- A cross member is needed to keep a tiny frame from racking: it holds two upright side plates square to the flat web between them.
- Datum: the web's outer face, on the frame's centre line.
- Side plates: 0.16 mm thick, 3.0 mm over their outer faces, rising 0.52 mm above the datum. Each has an open notch 0.24 mm wide, which runs from the top edge to 0.075 mm below the datum.
- Web: 0.16 mm thick, with a central slot of 1.15 × 0.24 mm across the frame.
- Nothing may stand above the side plates' edges or outside their faces.
- The part is fitted from outside, after the frame is closed.
- The frame carries 0.6 N, reversing at 330 Hz, in a flying robot.
- Yearly need: 160.

Racking bends the web across its thin direction, so the rib stands on edge. At 0.16 × 0.52 mm its second moment is over nine times that of a 0.6 mm strip of the same sheet lying flat: 0.16 × 0.52³ against 0.6 × 0.16³.

It is laser-cut from 0.16 mm carbon sheet. The body is 3.0 mm long and ends flush with the outer faces. In each notch it has 0.08 mm of play, which is filled with glue: that bond is what holds the side plates to the rib. Its 0.52 mm height ends level with the side plates.

A central tab, 1.0 mm wide and 0.16 mm deep, passes through the web. The shoulders beside it stop on the web's face and set the height, so the notches' round ends don't matter. Chamfers of 0.08 mm lead the tab in.

The model, in FreeCAD:

```python
"""Rib, drawn lying flat: the origin is on the datum, y points up from the web and z along the frame."""

import FreeCAD as App
import Part
from FreeCAD import Vector

SHEET = 0.16  # airframe
TAB, LEAD_IN = 1.0, 0.08
WIDTH = 3.0
CROWN_Z = 4.5
LADDER_Z = 3.9
RIB_HEIGHT = CROWN_Z - LADDER_Z - SHEET / 2


def tongue(length, width=TAB):
    """A tab at each end, along y, with a lead-in at every corner."""
    x, y = width / 2, length / 2
    outline = [
        Vector(-x + LEAD_IN, -y, 0),
        Vector(x - LEAD_IN, -y, 0),
        Vector(x, -y + LEAD_IN, 0),
        Vector(x, y - LEAD_IN, 0),
        Vector(x - LEAD_IN, y, 0),
        Vector(-x + LEAD_IN, y, 0),
        Vector(-x, y - LEAD_IN, 0),
        Vector(-x, -y + LEAD_IN, 0),
    ]
    return Part.Face(Part.makePolygon(outline + outline[:1]))


rib = Part.makeBox(WIDTH, RIB_HEIGHT, SHEET, Vector(-WIDTH / 2, 0, 0))
rib = rib.fuse(tongue(2 * SHEET).extrude(Vector(0, 0, SHEET))).removeSplitter()

result = rib
Part.show(result)
```
